One of the gripper's two fingers is pulled along by a pinion, and this is that finger with its slide. Two a year.

The pinion has 17 teeth of module 1 and turns about the hand's centre line. Measure x forward from the floor of the guide; the pinion lies from 0.3 to 5. The jaw slides sideways above it. The way is open from 7.3 to 14.3 above the centre line over the full depth, up to the lid at x = 9.2. In front of the pinion it is open down to the centre line and beyond, but from 5.3 below that line the opposite slide takes the space. The way ends 29.5 to the side, and that is the open stop.

The lid is 3.5 thick, with a slot 9.3 above and below the centre line for the finger. From open, the jaw travels 22.5 until the rubber tips meet on the centre line. The tip is a bought cap, 1 thick and 7 deep, for 10 x 6 bar. Reach at least 40 past the lid. Grip is 15 N, or 25 if the servo stalls.

The bought cap makes the finger a 10 x 6 bar. It reaches 47 past the lid. With a stalled servo's 25 N at the very tip, bending where the bar leaves its heel is 25 × 45 / (10 × 6² / 6) = 19 MPa. PLA bears that and is stiffer than PETG, so the fingers stay closer to parallel.

The heel, 14 high and 6.7 thick, carries the load through the lid's slot, where the lever is longest. Behind it a slide 35 long runs in the way with 0.2 to 0.3 of play at each face. The longer it is, the less the finger tilts in that play.

Ten rack teeth cover the 22.5 of travel, which is a little over seven pitches, and leave about one tooth to spare at each end. The rack is printed in one with the jaw, because the tooth load is only the grip and the friction in the way. The jaw is printed solid with the finger flat on the bed, so the layers run along it.

The model, in CadQuery:

```python
"""Following jaw, drawn open. x = 0 lies 29.3 behind the guide's floor; y (sideways) and z (up) count from the pinion's axis."""

import math
import cadquery as cq

SLIDE = 0.3
BACKLASH = 0.1
GRIP_MODULE = 1
SYNC_TEETH = 17
JAW_TRAVEL = 22.5
SYNC_R = GRIP_MODULE * SYNC_TEETH / 2
RACK_PITCH = math.pi * GRIP_MODULE
GUIDE_FLOOR = 29.3
RACK_FRONT = 34.3
GUIDE_FRONT = 38.5
FINGERTIP = 89
SLIDER_Z = 14
FINGER_T = 6
FINGER_H = 10
HEEL_X = 44
HEEL_Z = 9
CAP_T = 1
FINGER_IN = JAW_TRAVEL + CAP_T
FINGER_OUT = FINGER_IN + FINGER_T


def block(x0, x1, y0, y1, z0, z1):
    return cq.Workplane("XY", origin=(x0, y0, z0)).box(x1 - x0, y1 - y0, z1 - z0, centered=False)


def rack(first, count, pitch_line, way, back):
    """A rack along x whose teeth point toward +y (way 1) or -y; first: the middle of the first tooth."""
    slope, thick = math.tan(math.radians(20)), RACK_PITCH / 4 - BACKLASH / 2
    tooth = [(-thick - 1.25 * slope, -1.25), (-thick + slope, 1), (thick - slope, 1), (thick + 1.25 * slope, -1.25)]
    corners = [(first + k * RACK_PITCH + x, pitch_line + way * y) for k in range(count) for x, y in tooth]
    return [(corners[0][0], back), *corners, (corners[-1][0], back)]


def jaw(first_tooth):
    """A finger on a slider, whose rack lies above the middle pinion."""
    back, front = GUIDE_FLOOR + SLIDE, GUIDE_FRONT - SLIDE
    return (
        cq.Workplane("YZ", origin=(back, 0, 0))
        .polyline(rack(first_tooth, 10, SYNC_R, -1, SLIDER_Z))
        .close()
        .extrude(RACK_FRONT + SLIDE - back)
        .union(block(back, front, -5.5, FINGER_OUT, SYNC_R + 1.25, SLIDER_Z))
        .union(block(RACK_FRONT + SLIDE, front, -5.5, FINGER_OUT, FINGER_H / 2 + SLIDE, SLIDER_Z))
        .union(block(RACK_FRONT + SLIDE, HEEL_X, JAW_TRAVEL + SLIDE, FINGER_OUT, -FINGER_H / 2, HEEL_Z))  # the heel bears the 25 N of a stalled servo
        .union(block(front, HEEL_X, 8, FINGER_OUT, FINGER_H / 2 + SLIDE, HEEL_Z))
        .union(block(RACK_FRONT + SLIDE, FINGERTIP, FINGER_IN, FINGER_OUT, -FINGER_H / 2, FINGER_H / 2))
    )


result = jaw(-0.75 * RACK_PITCH)
```
